On the deck of a toy searchlight wagon we need a dummy power plant, something a child takes for the lamp's generator housing. Nothing goes inside. Distances are from the deck's centre, along its length.
- Room: a round plinth ends at 24.4 mm, and a rivet head begins at 55.2. The deck is 52 wide.
- The lamp, on the plinth, tips 15 degrees down, and its beam should pass over the box: stay under 12 mm high.
- The deck is 0.5 mm steel and may be pierced. Below it keep within 3.5 mm, and clear of a drawbar end of 3.5 mm radius centred at 57.
- It must stand a 5 N shove.
- Light, as the whole wagon may weigh only 280 g. Painted, indoor use. 10,000 a year.

Zinc die casting gives a solid-looking housing with rounded edges in one piece, where folded sheet would show corner seams. The box is 22 x 25 mm at its foot and 8.3 high, well under the beam. It is hollow, with walls 1.2 mm thick at the foot, and open below, so the die parts at the deck. The outside slopes 7 degrees and the inside 5, which lets both leave the die.

For fixing, two 2.2 mm pegs are cast on at the outer end, 51.5 from the deck's centre and 11 apart. They pass through the deck and are riveted under it, clear of the drawbar. Thick ribs inside back them up. At the plinth end a foot 0.8 mm thick reaches out to 25.9 and takes one M2.5 screw at 29.2, so the box is held at both ends and cannot turn.

The model, in OpenSCAD:

```openscad
// Box. Dummy equipment box, about the middle of its underside.

$fn = 96;
eps = 0.01;

TIN = 0.5;
M25_HOLE = 2.7;
WALL = 1.2;
BOX_X = 43.8;
BOX_L = 22;
BOX_W = 25;
BOX_H = 8.3;
BOX_DRAFT = 7;
BOX_SCREW_X = 29.2;
FOOT_D = 6.6;
FOOT_T = 0.8;
// two pegs of the box are riveted under the deck
PEG_D = 2.2;
PEG_X = 51.5;
PEG_Y = 5.5;

hollow = true;
riveted = true;

foot = BOX_SCREW_X - BOX_X;
peg = PEG_X - BOX_X;

BOX_R = 0.5;         // outer fillets
ROOM_H = BOX_H - WALL;
ROOM_DRAFT = BOX_DRAFT - 2;
ROOM_CORNER = 1.2;   // upright corners of the room, at z = 0
ROOM_R = 0.4;        // fillet around the ceiling
POST_D = 3;          // solid posts above the pegs

// A rivet's tail below z = 0: with its head as set, or straight with the same volume.
module tail(d, grip, head_d, head_h, riveted) {
    if (riveted) {
        end = -grip - head_h;
        rotate_extrude()
            polygon([
                [0, eps],
                [d / 2, eps],
                [d / 2, -grip],
                [head_d / 2, -grip],
                [head_d / 2 - head_h, end],
                [0, end]
            ]);
    } else {
        small = head_d - 2 * head_h;
        length = grip + head_h * (pow(head_d, 2) + head_d * small + pow(small, 2)) / (3 * pow(d, 2));
        translate([0, 0, -length])
            cylinder(d = d, h = length + eps);
    }
}

// Upper half of a ball, with a point at its pole
module dome(r) {
    rotate_extrude()
        intersection() {
            circle(r);
            square(r);
        }
}

// Drafted block, rounded everywhere but around its underside
module body() {
    intersection() {
        hull()
            for (z = [-1, BOX_H - BOX_R], sx = [-1, 1], sy = [-1, 1]) {
                inset = z * tan(BOX_DRAFT) + BOX_R / cos(BOX_DRAFT);
                translate([sx * (BOX_L / 2 - inset), sy * (BOX_W / 2 - inset), z])
                    dome(BOX_R);
            }
        translate([-BOX_L, -BOX_W, 0])
            cube([2 * BOX_L, 2 * BOX_W, BOX_H + 1]);
    }
}

module lug() {
    difference() {
        hull()
            for (x = [foot, foot + 4])
                translate([x, 0, 0])
                    cylinder(r1 = FOOT_D / 2, r2 = FOOT_D / 2 - FOOT_T * tan(3), h = FOOT_T);
        translate([foot, 0, -eps])
            cylinder(d = M25_HOLE, h = FOOT_T + 2 * eps);
    }
}

function arc(x, y, r, from, to, n) =
    [for (i = [0:n]) let (a = from + (to - from) * i / n) [x + r * cos(a), y + r * sin(a)]];

// Outline of the room, counterclockwise, with its walls moved inwards by inset
function room_outline(inset) =
    let (
        x = BOX_L / 2 - WALL - ROOM_CORNER,
        y = BOX_W / 2 - WALL - ROOM_CORNER,
        mouth = POST_D / 2 + ROOM_CORNER,
        r = ROOM_CORNER - inset,
        post_r = POST_D / 2 + inset,
        n = $fn / 4
    )
    concat(
        arc(x, -y, r, -90, 0, n),
        arc(x, -PEG_Y - mouth, r, 0, 90, n),
        arc(peg, -PEG_Y, post_r, 270, 90, 2 * n),
        arc(x, -PEG_Y + mouth, r, -90, 0, n),
        arc(x, PEG_Y - mouth, r, 0, 90, n),
        arc(peg, PEG_Y, post_r, 270, 90, 2 * n),
        arc(x, PEG_Y + mouth, r, -90, 0, n),
        arc(x, y, r, 0, 90, n),
        arc(-x, y, r, 90, 180, n),
        arc(-x, -y, r, 180, 270, n)
    );

// Drafted room, open below, with a fillet around its ceiling
module room() {
    steps = 10;
    fillet_z = ROOM_H - ROOM_R;
    fillet_inset = fillet_z * tan(ROOM_DRAFT) + ROOM_R / cos(ROOM_DRAFT);

    // [height, inset] from the opening to the ceiling
    layers = concat(
        [[-eps, -eps * tan(ROOM_DRAFT)]],
        [for (i = [0:steps])
            let (a = ROOM_DRAFT + (90 - ROOM_DRAFT) * i / steps)
            [fillet_z + ROOM_R * sin(a), fillet_inset - ROOM_R * cos(a)]]
    );
    n = len(room_outline(0));
    top = len(layers) - 1;

    polyhedron(
        points = [for (l = layers) for (p = room_outline(l[1])) [p[0], p[1], l[0]]],
        faces = concat(
            [[for (j = [0:n - 1]) j]],
            [[for (j = [n - 1:-1:0]) top * n + j]],
            [for (k = [0:top - 1]) for (j = [0:n - 1])
                let (
                    next = (j + 1) % n,
                    a = k * n + j,
                    b = (k + 1) * n + j,
                    c = (k + 1) * n + next,
                    d = k * n + next
                )
                for (triangle = [[a, b, c], [a, c, d]]) triangle]
        ),
        convexity = 6
    );
}

module box() {
    difference() {
        union() {
            body();
            lug();
        }
        if (hollow)
            room();
    }

    for (y = [-PEG_Y, PEG_Y])
        translate([peg, y, 0])
            tail(PEG_D, TIN, 3.6, 0.7, riveted);
}

box();
```
